A robot arm's pedestal stands on a welded floor frame, and this member closes one end of it. It lies on a floor plate 200 mm wide and 1,460 mm long, which is anchored. Four tubes, each 100 mm square, butt against its side, centred 390 and 600 mm either side of its middle, with their tops level with its own. When the stretched arm stops hard, each inner tube presses down here with up to 24 kN or pulls up with 14 kN. The hall is dry, and 80 are needed a year.

The tubes that butt against it are 100 mm high and must end level, so a 100 mm square hollow section suits: the same bar stock, with 84 mm of flat face between its 8 mm corners for each joint. The top and bottom walls of the butting tubes meet those corners, where the weld has to fill a groove that opens to 8 mm. Mild steel welds without preparation and is coated with the frame.

The wall follows from the inner tubes' push. If only the near wall took the 24 kN down to the floor plate, over the 100 mm width of the joint, 4 mm would see 60 MPa. That leaves room for the weld's own effects and for repeated stops. The floor plate carries the member along its whole length, so it hardly bends.

It's 1,300 mm long, which brings its ends flush with the outer faces of the outer tubes. The cuts are square and there are no holes, so a saw with a length stop does all the work.

The model, in build123d:

```python
"""Frame end tube."""

import math
from build123d import *

FRAME_TUBE = 100
FRAME_DEEP = 1300
ADD, CUT = Mode.ADD, Mode.SUBTRACT


def outline(corners):
    """A face through corners (x, y) or (x, y, radius)."""
    points, ends = [Vector(c[0], c[1]) for c in corners], []
    for k, (corner, p) in enumerate(zip(corners, points)):
        if len(corner) < 3 or not corner[2]:
            ends.append((p, None, p))
            continue
        a, b = (points[k - 1] - p).normalized(), (points[(k + 1) % len(points)] - p).normalized()
        half = math.radians(a.get_angle(b)) / 2
        back = corner[2] / math.tan(half)
        ends.append((p + a * back, p + (a + b).normalized() * (corner[2] / math.sin(half) - corner[2]), p + b * back))
    edges = []
    for (start, middle, end), following in zip(ends, ends[1:] + ends[:1]):
        edges += [Edge.make_three_point_arc(start, middle, end)] if middle is not None else []
        edges += [Edge.make_line(end, following[0])] if (following[0] - end).length > 1e-6 else []
    return Face(Wire(edges))


def panel(x0, x1, y0, y1, radius=0):
    return outline([(x0, y0, radius), (x1, y0, radius), (x1, y1, radius), (x0, y1, radius)])


def slab(plane, faces, z0, z1, mode=ADD):
    """Extrudes one face or several from z0 to z1 above plane."""
    faces = faces if isinstance(faces, list) else [faces]
    extrude([plane.offset(z0) * face for face in faces], z1 - z0, dir=plane.z_dir, mode=mode)


def tube(wide, high, wall, length):
    """A rectangular hollow section along z from 0, wide along x."""
    slab(Plane.XY, panel(-wide / 2, wide / 2, -high / 2, high / 2, 2 * wall), 0, length)
    slab(Plane.XY, panel(wall - wide / 2, wide / 2 - wall, wall - high / 2, high / 2 - wall, wall), 0, length, CUT)


wide = FRAME_TUBE
high = FRAME_TUBE
wall = 4
length = FRAME_DEEP

with BuildPart() as piece:
    tube(wide, high, wall, length)

result = piece.part
```
